The forearm of a 7 kg handling arm rolls about its own length and carries the wrist. Datum: roll axis x, counted from the elbow; z up, mm.

- x 89: roll gear with a Ø62 × 3 spigot, eight M3 on Ø74. A Ø18.4 cable sleeve is pressed in there; its 36 × 24 × 2 collar is trapped by the gear.
- x 335, crosswise: wrist axis. Gear Ø62, ten M2.5 on Ø57, seat y 38, its Ø50 journal reaching in to y 18.5; bearing Ø58 × 7, outer face y −42.5, held by three M3 washers at radius 32; seal Ø56 × 4. The wrist, 57 wide and Ø76 with a Ø56 nose to 53 and a slimmer tool end to 80, swings ±125°.
- Two motors, 40 square and 80 long, crosswise at x 198.5 and 248: M3 at z ±27, y 36 and −36. Valve: the same at x 167, y 36.
- On top, z 43: M12×1 at x 152, M8×1 at x 173.

Payload bends the rear face with 29 N m; wrist peak 43 N m. It must pass a 160 square door. Coolant, IP67. Build 5,000 a year.

Two motors lie across this link and a wrist swings in its end, so it becomes a hollow body with a fork, open on both sides. I cast it in A356 in a gravity die with sand cores; walls are 4 mm, but the sides between the rear wall and the covers thicken from 8 to 13 mm.

The fork's gap is 60 mm, 1.5 mm clear of the wrist on each side, and its root is cut back in a wedge for the swinging nose. The open sides end in flat lands at y ±42.5. Motors and belts are fitted through them, and covers take the bulge over the pulleys.

The rear wall is 10 mm thick. It holds the 3.5 mm deep gear pilot, and the remaining 6.5 mm grips the sleeve and traps its collar in an oblong pocket.

Ledges for the motors are milled at y ±36. A shallow spot face under each bearing washer lets its screw draw it onto the ring.

The part in CadQuery (millimetres):

```python
"""Forearm."""

import math
import cadquery as cq

FOREARM_LENGTH = 335  # to the wrist centre
DRIVE, IDLE = 1, -1  # the sign of y on the wrist gear's side and on its bearing's side; each side has a belt
WALL = 4
DRAFT = math.tan(math.radians(1.2))
STOCK = 1.5  # on cast faces that are machined
LEAD_IN = 0.5
PRESS = 0.02
MARK = (2, 1.2)  # a drilled witness dot. Two face each other across each joint at its zero, and tell the encoder's right turn after a battery, belt or motor change
PITCH = {2.5: 0.45, 3: 0.5, 8: 1, 12: 1}  # M8 and M12 are the fine threads of fittings
J4_HUB_D, J4_RING_BOLTS = 62, (74, 8, 3)  # bolt circles: diameter, count, thread
J5_RING_D, J5_RING_BOLTS = 62, (57, 10, 2.5)
END_SPIGOT = 3
J5_BARREL_D = 50
BEARING_D, BEARING_T = 58, 7  # 6809
SEAL_HUB_D, SEAL_D, SEAL_T = 48, 56, 4
SEAL_LEDGE = 1.5  # of an idle cheek, on which its seal stops
SEAM = 1
SLEEVE_D, SLEEVE_WALL, COLLAR, COLLAR_T = 18.4, 6.5, (36, 24), 2  # it lines the hollow shaft; collar: an oblong that the reducer traps in the wall
COLLAR_ROOT = 0.8
ELBOW_FRONT = 88
FOREARM_REAR, FOREARM_REAR_D = ELBOW_FRONT + SEAM, 91  # its rear face, and the diameter at which that face's edge is broken
FOREARM = [  # x, half height, half width, fullness
    (80, 46, 46, 2), (92, 46, 46, 2), (112, 44.5, 47, 2.3), (135, 44, 52, 3), (160, 45, 58, 3.6), (195, 47.5, 61, 3.8),
    (237, 48, 61, 3.8), (287, 46.5, 61, 3.8), (FOREARM_LENGTH, 43.5, 61, 3.8)]
WRIST_GAP, FOREARM_LAND, FOREARM_COVER_X = 30, 42.5, 135  # the first two are half widths
WRIST_ROOT = [(259, 54), (289, 13), (289, -13), (259, -54)]  # clears the wrist's nose
FOREARM_SCREWS = [(x, s * z) for x, z in ((148, 32), (233, 39), (324, 35.5)) for s in (-1, 1)] + [(371.5, 0)]
J5_SEAT, LEDGE_Y, WRIST_EARS = 38, 36, (-27, 27)
KEEPER_R = 32
KEEPER_ANGLES = (50, 180, 310)
KEEPER_RELIEF = (9.5, 0.2)  # a spot face under each washer, so that its screw draws it onto the ring and clamps that in its seat
J5_MOTOR_X = FOREARM_LENGTH - 3 * (125 - 34) / 2  # belts of 3 mm pitch, with 125 and 92 teeth, on pulleys of 34
J6_MOTOR_X = FOREARM_LENGTH - 3 * (92 - 34) / 2
VALVE_X, PLUG_X, OUTLET_X, PORT_Z = 167, 152, 173, 43
LEDGE_POCKET, FOREARM_MOUTH = ((157, 272), 33.5), 37  # machined for the motor plates; half height of the opening in each cover land
FOREARM_WALL = FOREARM_REAR + END_SPIGOT + 0.5 + SLEEVE_WALL  # the inner face of its rear wall
PORT_FACES = [(PLUG_X, 20), (OUTLET_X, 14)]  # spot faces on top
COVER_END_R = 90  # the covers take all of the sides ahead of a round end


def block(x, y, z):
    """A box between two values of x, y and z."""
    size = [abs(b - a) for a, b in (x, y, z)]
    return cq.Workplane("XY").box(*size, centered=False).translate((min(x), min(y), min(z)))


def side(s, y, x=0):
    """A workplane on one side of the forearm that faces inwards."""
    return cq.Workplane(cq.Plane((x, s * y, 0), (1, 0, 0), (0, -s, 0)))


def spun(profile, plane):
    """A closed profile of (diameter, height) revolved about a plane's normal."""
    points = [(d / 2, z) for d, z in profile]
    solid = cq.Workplane("XZ").polyline(points).close().revolve(360, (0, 0, 0), (0, 1, 0))
    return solid.val().moved(plane.location)


def section(x, high, half, full, steep):
    """The outline across a link at x. Both halves lean in from the parting at y = 0."""
    fine = []
    for k in range(401):
        s, c = math.sin(k * math.pi / 400) * (0 < k < 400), math.cos(k * math.pi / 400)
        y = half * s ** (2 / full)
        z = (high - min(DRAFT * steep * y, 0.5 * high)) * abs(c) ** (2 / full)
        fine.append(cq.Vector(x, y, math.copysign(z, c)))
    run = [0]
    for a, b in zip(fine, fine[1:]):
        run.append(run[-1] + (b - a).Length)
    points = [fine[0]]
    for k in range(1, 14):
        s = run[-1] * k / 14
        i = sum(r <= s for r in run) - 1
        points.append(fine[i] + (fine[i + 1] - fine[i]) * ((s - run[i]) / (run[i + 1] - run[i])))
    points.append(fine[-1])
    ways = [cq.Vector(0, s, -min(DRAFT * steep, 0.3)).normalized() * (run[-1] / 14) for s in (1, -1)]
    edge = cq.Edge.makeSpline(points, tangents=ways, parameters=[float(k) for k in range(15)], scale=False)
    return cq.Wire.assembleEdges([edge, edge.mirror("XZ")])


def even(rows, count):
    """Rows at even steps, on curves that pass through the given ones and never overshoot them."""
    steps = [math.hypot(b[0] - a[0], max(abs(v - u) for u, v in zip(a[1:3], b[1:3]))) for a, b in zip(rows, rows[1:])]
    rates = [[(v - u) / h for u, v in zip(a, b)] for a, b, h in zip(rows, rows[1:], steps)]
    slopes = [rates[0], *([2 * p * q / (p + q) if p * q > 0 else 0 for p, q in zip(a, b)] for a, b in zip(rates, rates[1:])), rates[-1]]
    out = []
    for i in range(count):
        s, k = i * sum(steps) / (count - 1), 0
        while k < len(steps) - 1 and s > steps[k]:
            s, k = s - steps[k], k + 1
        t, h = s / steps[k], steps[k]
        out.append([(1 + 2 * t) * (1 - t) ** 2 * a + t * (1 - t) ** 2 * h * p + t * t * (3 - 2 * t) * b + t * t * (t - 1) * h * q
                    for a, b, p, q in zip(rows[k], rows[k + 1], slopes[k], slopes[k + 1])])
    return out


def forearm_skin(inset=0, count=36):
    """A smooth link along x, or the room inside it. Its round end is a barrel about y on the last row."""
    rows = [(x, high - inset, half - inset, full) for x, high, half, full in FOREARM]
    x, r, half, full = rows[-1]
    for f in (0.99, 0.97, 0.93, 0.87, 0.8, 0.7, 0.6, 0.5, 0.4, 0.3, 0.2, 0.12):
        rows.append((x + r * math.sqrt(1 - f * f), r * f, half * (1 - 1.3 * (1 - f) ** 4), full))
    rows = even(rows, count)
    near = [(rows[max(k - 1, 0)], rows[min(k + 1, count - 1)]) for k in range(count)]
    steep = [min(math.hypot(1, (b[1] - a[1]) / (b[0] - a[0])), 4) for a, b in near]
    return cq.Workplane(obj=cq.Solid.makeLoft([section(*row, s) for row, s in zip(rows, steep)]))


def tapped(at, d, depth, flat=False, counter=None):
    """Threaded holes at the points of a workplane that faces into the part; counter: a counterbore's diameter and depth."""
    drill, end = round(d - PITCH[d], 2), depth + (1.6 if flat else 3) * PITCH[d]
    profile = [(0, 0), (counter[0], 0), counter, (d, counter[1])] if counter else [(0, 0), (d, 0)]
    profile += [(d, depth), (drill, depth), (drill, end), (0, end if flat else end + 0.18 * drill)]
    tool = spun(profile, cq.Plane.XY())
    return at.eachpoint(lambda loc: tool.moved(loc), True)


def witness(at, way):
    """A zero mark on the face at a point."""
    d, depth = MARK
    start = tuple(p - 0.5 * w for p, w in zip(at, way))
    return spun([(0, 0), (d, 0), (d, depth), (0, depth + 0.18 * d)], cq.Plane(start, None, way))


def wrist_gap(grow=0):
    """The gap between the forearm's cheeks, in which the wrist swings."""
    root = [(x - 1.2 * grow, z) for x, z in WRIST_ROOT]
    rear, half = root[0][0], WRIST_GAP + grow
    return (
        cq.Workplane("XZ", origin=(0, half, 0))
        .polyline([*root, (rear, -70), (400, -70), (400, 70), (rear, 70)]).close()
        .extrude(2 * half)
        .edges("|Y").fillet(7)
    )


def cover_room(s, y, grow):
    """The room of a cover, from y outwards."""
    x, r = FOREARM_COVER_X + COVER_END_R, COVER_END_R + grow
    return (
        side(s, 80)
        .moveTo(x, r).threePointArc((x - r, 0), (x, -r))
        .lineTo(420, -r).lineTo(420, r).close()
        .extrude(80 - y)
    )


# the sand core of the room inside
room = (
    forearm_skin(WALL)
    .intersect(block((FOREARM_WALL, FOREARM_LENGTH - 39), (-70, 70), (-60, 60)))
    .cut(wrist_gap(WALL))
    .cut(block((PLUG_X - 10, OUTLET_X + 8), (-9, 9), (35, 55)).edges("|Z").fillet(8))
)
(x0, x1), z = LEDGE_POCKET
for s in (DRIVE, IDLE):
    room = room.cut(
        block((FOREARM_REAR, 170), (s * (FOREARM_LAND - WALL), s * 70), (-60, 60)).cut(cover_room(s, 30, -6))
    )
    for k in (-1, 1):
        room = room.cut(block((x0 + 4, 280), (s * WRIST_GAP, s * (LEDGE_Y + STOCK)), (k * 21.5, k * 60)))
        room = room.cut(block((x0 + 4, FOREARM_LENGTH), (s * WRIST_GAP, s * 70), (k * FOREARM_MOUTH, k * 60)))
    room = room.cut(
        side(s, FOREARM_LAND + STOCK)
        .pushPoints([p for p in FOREARM_SCREWS if p[0] < J6_MOTOR_X])
        .circle(4.5).extrude(FOREARM_LAND + STOCK - WRIST_GAP - 1)
    )

arm = (
    forearm_skin()
    .cut(block((0, FOREARM_REAR), (-100, 100), (-100, 100)))
    .cut(room)
    .cut(wrist_gap())
)

# rear face: broken edge, reducer pilot and screws
rear = cq.Plane.named("YZ", (FOREARM_REAR, 0, 0))
arm = arm.cut(spun([(FOREARM_REAR_D - 2, -1), (FOREARM_REAR_D + 4, -1), (FOREARM_REAR_D + 4, 2)], rear))
pilot = END_SPIGOT + 0.5
arm = arm.cut(spun([
    (0, 0), (J4_HUB_D + 2 * LEAD_IN, 0), (J4_HUB_D, LEAD_IN), (J4_HUB_D, pilot),
    (SLEEVE_D + 2 * LEAD_IN, pilot), (SLEEVE_D, pilot + LEAD_IN), (SLEEVE_D, 12), (0, 12),
], rear))
d, count, thread = J4_RING_BOLTS
arm = arm.cut(tapped(cq.Workplane(rear).polarArray(d / 2, 180 / count, 360, count), thread, 7))

# cover lands, motor ledges and cover screws
for s in (DRIVE, IDLE):
    arm = arm.cut(cover_room(s, FOREARM_LAND, 0.5))
    arm = arm.cut(block((x0, x1), (s * LEDGE_Y, s * (LEDGE_Y + 10)), (-z, z)).edges("|Y").fillet(5.5))
    arm = arm.cut(tapped(side(s, FOREARM_LAND).pushPoints(FOREARM_SCREWS), 3, 7))

# J5 reducer seat and screws
through, seat, end = J5_BARREL_D + 0.4, FOREARM_LAND - J5_SEAT, FOREARM_LAND - WRIST_GAP + 1
arm = arm.cut(spun([
    (0, 0), (J5_RING_D + 2 * LEAD_IN, 0), (J5_RING_D, LEAD_IN), (J5_RING_D, seat),
    (through + 2 * LEAD_IN, seat), (through, seat + LEAD_IN), (through, end), (0, end),
], side(DRIVE, FOREARM_LAND, FOREARM_LENGTH).plane))
d, count, thread = J5_RING_BOLTS
arm = arm.cut(tapped(
    side(DRIVE, J5_SEAT, FOREARM_LENGTH).polarArray(d / 2, 180 / count, 360, count), thread, 6.2, flat=True
))

# J5 bearing seat and keeper screws
d, depth = BEARING_D - PRESS, SEAL_LEDGE + SEAL_T + BEARING_T
arm = arm.cut(spun([
    (0, 0), (d + 2 * LEAD_IN, 0), (d, LEAD_IN), (d, BEARING_T), (SEAL_D, BEARING_T), (SEAL_D, BEARING_T + SEAL_T),
    (SEAL_HUB_D + 2, BEARING_T + SEAL_T), (SEAL_HUB_D + 2, depth + 1), (0, depth + 1),
], side(IDLE, WRIST_GAP + depth, FOREARM_LENGTH).plane))
keepers = [(KEEPER_R * math.cos(math.radians(a)), KEEPER_R * math.sin(math.radians(a))) for a in KEEPER_ANGLES]
arm = arm.cut(tapped(side(IDLE, FOREARM_LAND, FOREARM_LENGTH).pushPoints(keepers), 3, 8, counter=KEEPER_RELIEF))

# motor and valve screws
arm = arm.cut(tapped(side(DRIVE, LEDGE_Y).pushPoints([(x, e) for x in (J5_MOTOR_X, VALVE_X) for e in WRIST_EARS]), 3, 8))
arm = arm.cut(tapped(side(IDLE, LEDGE_Y).pushPoints([(J6_MOTOR_X, e) for e in WRIST_EARS]), 3, 8))

# tool socket and air outlet
for x, d in PORT_FACES:
    arm = arm.cut(cq.Workplane("XY", origin=(x, 0, PORT_Z)).circle(d / 2).extrude(6))
top = cq.Workplane(cq.Plane((0, 0, PORT_Z), (1, 0, 0), (0, 0, -1)))
arm = arm.cut(tapped(top.pushPoints([(PLUG_X, 0)]), 12, 11))
arm = arm.cut(tapped(top.pushPoints([(OUTLET_X, 0)]), 8, 11))

# J4 and J5 marks
arm = arm.cut(witness((FOREARM_REAR + 4, -46, 0), (0, 1, 0)))
arm = arm.cut(witness((FOREARM_LENGTH + 42.5, -WRIST_GAP - 3, 0), (-1, 0, 0)))

# collar pocket. The chamfer in its floor leads the sleeve in, and clears the collar's root
floor = FOREARM_WALL + COLLAR_T - SLEEVE_WALL
arm = arm.cut(
    cq.Workplane(cq.Plane((floor, 0, 0), (0, 0, 1), (-1, 0, 0)))
    .slot2D(COLLAR[0] + 0.6, COLLAR[1] + 0.6).extrude(COLLAR_T + 1)
)
arm = arm.cut(spun([
    (0, 0), (SLEEVE_D + 2 * COLLAR_ROOT, 0), (SLEEVE_D - 2, COLLAR_ROOT + 1), (0, COLLAR_ROOT + 1),
], cq.Plane.named("YZ", (floor, 0, 0))))

result = arm
```
